- Joins four rail runner blocks into one carriage, and carries its table, belt clamp and two shock absorbers.
- Datum: the carriage's middle on the runner blocks' tops. The blocks stand at x ±85, y ±50, are 44 wide, and have M5 threads on 36 x 32, 6 deep. Their grease ports are at x ±53, y ±50.
- Table: eight M8 screws at x ±20 and ±55, y ±11; dowels of 6 at x ±78, y -11; grease outlets at x ±53, y ±53.5.
- Belt clamp: two M8 screws at x 114, y 15 and 55.
- A second belt passes 25 above the datum.
- Absorbers: M25 x 1.5, pointing outward both ways, 14.5 below the datum. The channel's floor is 35 below.
- Loads: 285 J over 40 of stroke; 1,150 N m turning the table on its seat (estimate).
- 240 a year; sizes in mm.

Everything meets in one plate, so I mill it from 6061-T6 on both faces: 250 x 144 x 18, with a boss under each end. It stays 7 below the passing belt. Counterbores 7 deep leave 11 under the M5 heads, and 16 mm screws reach 5 into the runner blocks.

The bosses are 44 wide and 25 long, and clear the floor by 3. An absorber pushes with 285 J / 0.04 m = 7.1 kN, 14.5 below the plate. That bends the boss's root with about 22 MPa.

The table's M8 screws stand close together. At 12 kN each, their friction holds about 760 N m. Two dowels stand 156 apart, 10 deep in reamed holes. At a mean pressure of 95 MPa on 6 x 10 each bears 5.7 kN, and they add 5.7 kN x 0.156 m = 890 N m. Together they exceed the 1,150 asked.

Four 3.4 grease drillings lean by 10 degrees, which brings them from the table's outlets to the runner blocks' ports.

The part in CadQuery (millimetres):

```python
"""Saddle. The brief's datum, on the runner blocks' tops, is at z = 85 here."""

import math
import cadquery as cq

RAIL_Z = 55
RAIL_Y = 50
RAIL_20 = dict(w=20, h=17.5, waist=14.6, screw=5, sink=8.5, top=30, gap=4.6, block_w=44, block_l=77.5, steel_l=50.5, along=36, across=32, deep=6, port=32)
BELT_Y = 35
RUNNER_X, SADDLE_L, SADDLE_W, SADDLE_T, SADDLE_SINK = 85, 250, 144, 18, 7
SADDLE_Z = RAIL_Z + RAIL_20["top"]
NECK_Z = SADDLE_Z + SADDLE_T
CLAMP_HEAD_X = 114
CLAMP_PITCH = 40
NECK_SCREWS = [(x, y) for x in (-55, -20, 20, 55) for y in (-11, 11)]
NECK_DOWELS = [(x, -11) for x in (-78, 78)]  # they keep the table from turning on the saddle, and let it go on one way round only
GREASE_X = RUNNER_X - RAIL_20["port"]
GREASE_Y = 53.5
GREASE_LEAN = 10
ABSORBER_D = 25
ABSORBER_Z = 70.5
BOSS_L = 25
BOSS_W = 44
BOSS_Z = 53
PITCH = {3: 0.5, 4: 0.7, 5: 0.8, 6: 1, 8: 1.25, 10: 1.5}
TAP_DRILL = {3: 2.5, 4: 3.3, 5: 4.2, 6: 5, 8: 6.8, 10: 8.5}
CLEAR = {3: 3.4, 4: 4.5, 5: 5.5, 6: 6.6, 8: 9}
SINK = {4: 8, 5: 10, 6: 11, 8: 15}
DOWEL_L = 20
DOWEL_TIGHT = 5.98
DOWEL_DRILL = 5.8


def about(size, middle=0):
    return middle - size / 2, middle + size / 2


def corners(along, across):
    return [(a, b) for a in about(along) for b in about(across)]


def bores(points, *steps, lead=0):
    """Holes down from the saddle's top in steps of (diameter, depth), with a drill's point and a lead-in chamfer if wanted."""
    outline, top = [(0, 0)] + [(steps[0][0] / 2 + lead, 0)] * bool(lead), lead
    for d, depth in steps:
        outline += [(d / 2, -top), (d / 2, -depth)]
        top = depth
    outline.append((0, -top - d / 2 * math.tan(math.radians(20))))
    bore = cq.Workplane("XZ").polyline(outline).close().revolve(360, (0, 0), (0, 1)).val()
    return cq.Workplane("XY", origin=(0, 0, NECK_Z)).pushPoints(points).eachpoint(lambda place: bore.moved(place), True)


def tapped(points, size, depth):
    return bores(points, (size, depth), (TAP_DRILL[size], depth + math.ceil(3 * PITCH[size])))


def reamed(points, d, depth):
    return bores(points, (d, depth), (DOWEL_DRILL, depth + 2), lead=0.3)


def runner_holes(rail, along, across):
    return [(x + u, y + v) for x, y in corners(2 * along, 2 * across) for u, v in corners(rail["along"], rail["across"])]


CLAMP_HOLES = [(CLAMP_HEAD_X, y) for y in about(CLAMP_PITCH, BELT_Y)]

saddle = cq.Workplane("XY", origin=(0, 0, SADDLE_Z)).box(SADDLE_L, SADDLE_W, SADDLE_T, centered=(True, True, False))

bosses = (
    cq.Workplane("XY", origin=(0, 0, BOSS_Z))
    .pushPoints([(x, 0) for x in about(SADDLE_L - BOSS_L)])
    .rect(BOSS_L, BOSS_W)
    .extrude(SADDLE_Z - BOSS_Z)
)
absorbers = cq.Workplane("YZ", origin=(0, 0, ABSORBER_Z)).circle(ABSORBER_D / 2).extrude(SADDLE_L / 2, both=True)
saddle = saddle.union(bosses).cut(absorbers)

saddle = (
    saddle.faces(">Z")
    .workplane(origin=(0, 0, NECK_Z))
    .pushPoints(runner_holes(RAIL_20, RUNNER_X, RAIL_Y))
    .cboreHole(CLEAR[5], SINK[5], SADDLE_SINK)
)
saddle = saddle.cut(tapped(NECK_SCREWS + CLAMP_HOLES, 8, SADDLE_T))
saddle = saddle.cut(reamed(NECK_DOWELS, DOWEL_TIGHT, DOWEL_L / 2))

for s in (-1, 1):
    way = (0, s * math.sin(math.radians(GREASE_LEAN)), math.cos(math.radians(GREASE_LEAN)))
    inlets = (
        cq.Workplane(cq.Plane(origin=(0, s * GREASE_Y, NECK_Z), xDir=(1, 0, 0), normal=way))
        .pushPoints([(x, 0) for x in about(2 * GREASE_X)])
        .circle(CLEAR[3] / 2)
        .extrude(2 * SADDLE_T, both=True)
    )
    saddle = saddle.cut(inlets)

result = saddle
```
